A toy drone's camera tilts by hand from level to straight down. Two pieces, alike if possible, enclose it and form its pivots; design that piece. Datum: tilt axis as z, z = 0 at mid-width, y along the view. Millimetres.

- Camera: an 8 × 8 × 3 block centred on the axis, with a 6.4 lens barrel reaching y 8. A flat cable 6 wide leaves at the back.
- Cheeks stand from z 9.25 to 10.45 on each side, with 3.85 bearings, split through the axis between the hull's two shells.
- An O-ring, 3.5 bore and 1.0 thick, sits against each cheek to hold the setting.
- Stops: level, a fixed edge 4.3 above the axis in front; down, a face 4.3 behind the axis.
- The hull leaves a radius of 7 behind the axis.
- The lens must not touch the ground first.
- 200,000 a year.

Splitting the housing across the tilt axis at mid-width gives two equal halves from one ABS mould. Each has one peg and one hole, placed so that a half mates with its own copy; glue closes them.

The barrel is 13 mm across with 1.0 mm walls and turns inside the 7 mm radius. Its end face at z 8.4 leaves 0.85 mm to the cheek, so the 1.0 mm O-ring is squeezed by 15 % and its friction holds the tilt. The 3.6 mm pin runs on to z 11.2, past the cheek. It is bored 1.7 mm, which keeps its wall near 1 mm.

The post under the peg is cored 1.3 mm across, from the end face down to z 1.0. Solid, it would be 3.3 mm thick among 1 mm walls, so it would sink and hold up the moulding cycle. The core leaves walls of 1 to 1.6 mm and stays clear of the O-ring.

An 8.6 mm snout surrounds the lens and ends at y 8.8, 0.8 mm beyond the lens barrel. Its flanks, 4.3 mm from the middle, are what meet both stops. Two ribs inside locate the camera block sideways, and a slot at the back lets the cable out. Fore and aft only glue holds the block: loose, it could slide some 2 mm forward and carry the lens past the snout. It is therefore glued into one half, with the lens 0.8 mm inside the snout's end, before the other half goes on.

The model, in FreeCAD:

```python
"""Camera half."""

import FreeCAD as App
import Part
from FreeCAD import Vector
from math import copysign, radians, tan

WALL, DRAFT = 1.0, 1.0
FLEX_WIDTH = 6
BARREL_D = 13
BARREL_HALF = 8.4
SNOUT_D = 8.6
SNOUT_END = 8.8
TRUNNION_D = 3.6
TRUNNION_END = 11.2
TRUNNION_BORE = 1.7
SENSOR_SIDE = 8
LENS_D = 6.4
CAMERA_PEG = (2.5, -3.5)


def slope(angle):
    return tan(radians(angle))


def oblong(x0, x1, y0, y1):
    """A rectangular plan; it gives its wire at any height and inset."""
    x0, x1 = sorted((x0, x1))

    def sketch(z, inset=0):
        a, b = x0 + inset, x1 - inset
        c, d = y0 + inset, y1 - inset
        return Part.makePolygon([Vector(a, c, z), Vector(b, c, z), Vector(b, d, z), Vector(a, d, z), Vector(a, c, z)])
    return sketch


def drafted(plan, z0, z1, inset=0, draft=DRAFT):
    """The plan, raised or sunk from z0 to z1 and narrowing on its way."""
    return Part.makeLoft([plan(z0, inset), plan(z1, inset + abs(z1 - z0) * slope(draft))], True, True)


def peg(at, d, z0, z1, draft=DRAFT):
    """A round boss or cored hole, d across at z0 and narrowing toward z1."""
    height, up = abs(z1 - z0), copysign(1, z1 - z0)
    base, direction = Vector(at[0], at[1], z0), Vector(0, 0, up)
    if draft:
        return Part.makeCone(d / 2, d / 2 - height * slope(draft), height, base, direction)
    return Part.makeCylinder(d / 2, height, base, direction)


def bore(part, at, d, z0, z1, lead=0, draft=0):
    """A hole from its mouth at z0, with a lead-in chamfer."""
    part = part.cut(peg(at, d, z0, z1, draft))
    if lead:
        part = part.cut(peg(at, d + 2 * lead, z0, z0 + copysign(lead * 1.5, z1 - z0), 45))
    return part


def section(points):
    return Part.Face(Part.makePolygon([Vector(x, y, 0) for x, y in points + points[:1]]))


def top_edges(part):
    top = max(e.CenterOfMass.z for e in part.Edges)
    return [e for e in part.Edges if e.CenterOfMass.z > top - 1e-4]


def bottom_edges(part):
    bottom = min(e.CenterOfMass.z for e in part.Edges)
    return [e for e in part.Edges if e.CenterOfMass.z < bottom + 1e-4]


def flex_slot():
    """The sensor's flex leaves the barrel here, at the back."""
    return drafted(oblong(-0.5, 0.5, -BARREL_D / 2 - 0.5, -BARREL_D / 2 + 1.5), 0, FLEX_WIDTH / 2 + 0.2)


def make_camera_half():
    """One of two equal halves: z is the tilt axis, +y the line of sight"""
    half = peg((0, 0), BARREL_D, 0, BARREL_HALF)
    half = half.makeFillet(0.8, top_edges(half))
    snout = section([(0, 3), (SNOUT_D / 2, 3), (SNOUT_D / 2, SNOUT_END - 0.2), (LENS_D / 2, SNOUT_END), (0, SNOUT_END)])
    half = half.fuse(snout.revolve(Vector(0, 0, 0), Vector(0, -1, 0), 180)).removeSplitter()
    half = half.fuse(peg((0, 0), TRUNNION_D, BARREL_HALF, TRUNNION_END, 0)).removeSplitter()
    half = half.makeChamfer(0.3, top_edges(half))
    half = half.cut(peg((0, 0), BARREL_D - 2 * WALL, 0, BARREL_HALF - WALL))
    half = half.cut(Part.makeCylinder(LENS_D / 2 + 0.03, SNOUT_END, Vector(0, 1, 0), Vector(0, 1, 0)))
    half = bore(half, (0, 0), TRUNNION_BORE, BARREL_HALF - WALL, TRUNNION_END, 0.3)
    half = half.cut(flex_slot())
    x, y = CAMERA_PEG
    for s in (1, -1):
        half = half.fuse(peg((s * x, y), 3.3, BARREL_HALF - WALL, 0, 0.6)).removeSplitter()
        half = half.fuse(drafted(oblong(s * 2, s * 3, -1.2, 1.2), BARREL_HALF - WALL, SENSOR_SIDE / 2 + 0.05, -0.05)).removeSplitter()  # ribs beside the sensor
    half = half.fuse(peg((x, y), 1.3, 0, -2, 0)).removeSplitter()
    half = half.makeChamfer(0.2, bottom_edges(half))
    half = bore(half, (-x, y), 1.4, 0, BARREL_HALF - WALL, 0.15)
    half = bore(half, (x, y), 1.3, BARREL_HALF, WALL, draft=0.6)  # cores the peg's post from the end face, so that it doesn't sink
    return half.removeSplitter()


result = make_camera_half()
Part.show(result)
```
